A UV-C lamp and a spray nozzle hang at the end of a robot arm. They need a hood that keeps light and mist on the surface being treated.

Datum: the arm's flange, z = 0, tool downward, front toward −y.

- It slides over a metal cage, 106 × 100 outside, which ends at z −152. M3 screws enter the cage at x ±53, y ±43, z −124 and −138. Under their heads a collar of 1 mm aluminium wraps the hood from z −115 to −157.
- The lamp reaches down to z −168, the nozzle at y −38 to z −178.
- The hood must cover a patch of at least 150 × 150.
- A distance sensor, 26 × 10 × 8, looks straight down at the front: centre y −51, top at z −159. The hood has to aim it.
- The rim stays within 250 of the flange.
- The arm carries it, so every gram counts. It lives in UV-C light and disinfectant. 10 a year.

Low weight and a built-in sensor seat point to a thin printed shell. It is PA12 nylon with a wall of 1.5 mm in the neck and 1.3 in the flare, painted.

The neck is 106.6 × 100.6 inside, 0.3 clear of the cage on each side, and runs straight from z −116 to −158. Four 3.4 mm holes in each side wall, at y ±43, match the cage's threads.

Below the neck all four walls flare by 27° to 174 × 168 at z −222. Inside, the rim measures 171 × 165, which covers the patch. It ends 44 below the nozzle, so lamp and nozzle stay inside the hood.

In the front wall a small block has a pocket of 26.8 × 8.8 for the sensor's 26 × 8, which is 0.8 of play each way. Printing can take 0.3 of that and paint 0.2, at 0.1 a face, so 0.3 is left and the sensor slides in without masking or filing. A play of 0.1 a side would be 0.3 too tight. In height the play lies below the sensor, all but 0.1 for the glue. The sensor is pressed up against the pocket's flat top, which sets it square to the surface. Thick glue holds it there and fills the gap at its sides and below, so that glue and the sensor's flank close the opening in the wall.

How long the paint protects the nylon from UV-C is still to be tested.

The model, in build123d:

```python
"""Funnel."""

from functools import cache
from build123d import *

BOND = 0.1
CAGE = (106, 100, 152)
FUNNEL = (174, 168, 222)
FUNNEL_NECK = (116, 158)
FUNNEL_T = 1.5
COLLAR_SCREWS = (43, 124, 138)
CLEAR = {3: 3.4, 4: 4.5, 5: 5.5, 6: 6.6, 8: 9, 10: 11}


def both(points):
    return [(side * x, y) for x, y in points for side in (-1, 1)]


def brick(x0, x1, y0, y1, z0, z1, on=Plane.XY):
    return on.location * Solid.make_box(abs(x1 - x0), abs(y1 - y0), abs(z1 - z0), Plane((min(x0, x1), min(y0, y1), min(z0, z1))))


def block(x0, x1, y0, y1, z0, z1, mode=Mode.ADD, on=Plane.XY):
    add(brick(x0, x1, y0, y1, z0, z1, on), mode=mode)


def pad(width, height, radius, z0, z1, at=(0, 0), mode=Mode.ADD, on=Plane.XY):
    """A rectangle with round corners, extruded."""
    with BuildSketch(on.offset(z0)) as face:
        with Locations(at):
            RectangleRounded(width, height, radius)
    extrude(face.sketch, amount=z1 - z0, dir=on.z_dir, mode=mode)


def bosses(points, d, z0, z1, mode=Mode.ADD, on=Plane.XY):
    add([on.location * Solid.make_cylinder(d / 2, abs(z1 - z0), Plane((x, y, min(z0, z1)))) for x, y in points], mode=mode)


def holes(points, d, z0, z1, on=Plane.XY):
    bosses(points, d, z0, z1, Mode.SUBTRACT, on)


COLLAR_HOLES = both([(COLLAR_SCREWS[0], -z) for z in COLLAR_SCREWS[1:]])
NECK = [size + 2 * FUNNEL_T + 0.6 for size in CAGE[:2]]
SENSOR = (26, 10, 8)
SENSOR_PLAY = 0.4  # a side: printing can take 0.3 off the pocket's size, and paint 0.1 a face
TARGET_SENSOR = Plane((0, -CAGE[1] / 2 - 1, -FUNNEL_NECK[1] - 1), x_dir=(1, 0, 0), z_dir=(0, 0, -1))  # it looks the way of lamp and nozzle; its flank shows in the hood's wall


def sensor_body(on, play=0, past=0, mode=Mode.ADD):
    width, depth, height = SENSOR
    pad(width + 2 * play, height + 2 * play, 2, -depth / 2 - past, depth / 2 + past, (0, height / 2), mode, Plane(on.location * Plane.XZ.location))


@cache
def make_funnel():
    """The flared hood round lamp and nozzle."""
    with BuildPart() as funnel:
        for wall, mode in ((0, Mode.ADD), (FUNNEL_T, Mode.SUBTRACT)):
            for z, (width, depth) in ((-FUNNEL_NECK[0], NECK), (-FUNNEL_NECK[1], NECK), (-FUNNEL[2], FUNNEL[:2])):
                with BuildSketch(Plane.XY.offset(z)):
                    RectangleRounded(width - 2 * wall, depth - 2 * wall, 1.8 - wall)
            loft(ruled=True, mode=mode)
        holes(COLLAR_HOLES, CLEAR[3], -70, 70, Plane.YZ)
        block(-SENSOR[0] / 2 - 2, SENSOR[0] / 2 + 2, -SENSOR[1] / 2, 0.5, -3, 2, on=TARGET_SENSOR)  # the seat that aims the sensor
        sensor_body(TARGET_SENSOR.offset(SENSOR_PLAY - BOND), SENSOR_PLAY, 2, Mode.SUBTRACT)  # lowered, so that only the glue's gap lies over the sensor
    return funnel.part


result = make_funnel()
```
